Background: a hood covers valves and ejectors on a robot's moving carriage plate. This part closes its front, top and back; two side sheets and a small nose close the rest.

Datum: x from the kick beam's rail face, y from the plate's front edge, z with the plate's top at 150.
- Side sheets: inner faces at x -158.5 and 118.5 up to z 298, leaning in 23 mm by z 360. Their upper edge runs through y/z 44/360, 152/360, 233/341, 360/341 and 372/298. All are joined into one hood.
- The front stands at y 44. Through it pass the kick beam (x -60 to 2, up to z 290), its saddle (x -110 to 25, up to z 160, with a wall behind the beam up to z 241), cables from x -135, and small tubes up to x 100 and z 168.
- The plate's rear edge, at y 370.5, has M4 threads at x -100 and 60, z 142.5.
- Warm air must get out; it enters through the plate.
- The hood lifts straight off.
- 300 a year.

All the faces asked for follow one another along y, so a single strip of 1.5 mm DC01 can form them with five parallel bends. It is laser-cut and bent, with no tool to pay for, and powder-coated after the side sheets are welded on.

The strip's edges follow the lean of the sides and leave 0.12 mm to them for the weld.

The front opening is cut down to the plate, so the hood lifts off over the beam and cables without unplugging anything. It reaches up to z 293 from x -140 to 4, which clears the beam's top by 3 mm, and only to z 175 from there to x 105, where the saddle's foot and the small tubes pass.

The back wall reaches 15 mm below the plate's top, over its rear edge. Two 4.5 mm holes there take the screws. Five slots, 120 x 5 mm, let the warm air out higher up in the same wall.

The model, in CadQuery:

```python
"""Hood roof."""

import math
import cadquery as cq

X = cq.Vector(1, 0, 0)
M4_CLEAR = 4.5
THIN = 1.5
RAIL_Z, GUIDE_HEIGHT = 105, 30
DECK_Z0, DECK_T = RAIL_Z + GUIDE_HEIGHT, 15
DECK_Z1 = DECK_Z0 + DECK_T
HOOD_X0, HOOD_X1, HOOD_Y0, HOOD_Y1, HOOD_EAVES, HOOD_TOP, HOOD_LEAN = -160, 120, 44, 372, 298, 360, 23
HOOD_ROOF = [(HOOD_Y0, HOOD_TOP), (152, HOOD_TOP), (233, 341), (360, 341), (HOOD_Y1, HOOD_EAVES)]
HOOD_REAR_SCREWS = (-100, 60)
GATE_X0 = -140
KICK_Z1 = 290


def hood_edge(side, z, inset=0):
    """x of the hood's side at height z."""
    lean = HOOD_LEAN * max(z - HOOD_EAVES, 0) / (HOOD_TOP - HOOD_EAVES)
    return (HOOD_X0 + HOOD_X1) / 2 + side * ((HOOD_X1 - HOOD_X0) / 2 - lean - inset)


def edge(side, z):
    """x of the sheet's side at height z, just inside the hood's side sheets."""
    return hood_edge(side, z, THIN + 0.12)


def bend(before, corner, after):
    """Bent strip, inner radius THIN, and the two points of the outer face where it meets the flats."""
    d0, d1 = (corner - before).normalized(), (after - corner).normalized()
    n0, n1 = X.cross(d0), X.cross(d1)
    convex = d0.cross(d1).x < 0
    radius = 2 * THIN if convex else -THIN
    trim = abs(radius) * math.tan(d0.getAngle(d1) / 2)
    p0, p1 = corner - d0 * trim, corner + d1 * trim
    centre, middle = p0 - n0 * radius, (n0 + n1).normalized()
    rim = [p0, centre + middle * radius, p1,
           p1 - n1 * THIN, centre + middle * (radius - THIN), p0 - n0 * THIN]
    a, b, c, d, e, f = [(p.y, p.z) for p in rim]
    z = max(p0.z, p1.z)  # the narrower of the two flats
    strip = (
        cq.Workplane("YZ", origin=(edge(-1, z), 0, 0))
        .moveTo(*a)
        .threePointArc(b, c)
        .lineTo(*d)
        .threePointArc(e, f)
        .close()
        .extrude(edge(1, z) - edge(-1, z))
    )
    return strip, p0, p1


def flat(start, end):
    """Flat sheet across the hood, its outer face running from start to end."""
    way = end - start
    plane = cq.Plane(origin=start, xDir=X, normal=X.cross(way.normalized()))
    return (
        cq.Workplane(plane)
        .polyline([(edge(-1, start.z), 0), (edge(1, start.z), 0),
                   (edge(1, end.z), way.Length), (edge(-1, end.z), way.Length)])
        .close()
        .extrude(-THIN)
    )


gate = [(GATE_X0, DECK_Z1), (GATE_X0, KICK_Z1 + 3), (4, KICK_Z1 + 3), (4, DECK_Z1 + 25), (105, DECK_Z1 + 25), (105, DECK_Z1)]
front_top = HOOD_TOP - 2 * THIN  # where the bend to the roof starts
front = (
    [(edge(-1, z), z) for z in (front_top, HOOD_EAVES, DECK_Z1)]
    + gate
    + [(edge(1, z), z) for z in (DECK_Z1, HOOD_EAVES, front_top)]
)
part = cq.Workplane("XZ", origin=(0, HOOD_Y0, 0)).polyline(front).close().extrude(-THIN)

run = [cq.Vector(0, y, z) for y, z in [(HOOD_Y0, DECK_Z1)] + HOOD_ROOF + [(HOOD_Y1, DECK_Z0)]]
start = None
for before, corner, after in zip(run, run[1:], run[2:]):
    strip, p0, p1 = bend(before, corner, after)
    if start is not None:
        part = part.union(flat(start, p0))
    part = part.union(strip)
    start = p1
part = part.union(flat(start, run[-1]))

screws = (
    cq.Workplane("XZ", origin=(0, HOOD_Y1, 0))
    .pushPoints([(x, DECK_Z0 + DECK_T / 2) for x in HOOD_REAR_SCREWS])
    .circle(M4_CLEAR / 2)
    .extrude(THIN)
)
part = part.cut(screws)

# vents
for k in range(5):
    vent = (
        cq.Workplane("XY")
        .box(120, THIN, 5)
        .edges("|Y")
        .fillet(2.4)
        .translate((-20, HOOD_Y1 - THIN / 2, 217.5 + 12 * k))
    )
    part = part.cut(vent)

result = part
```
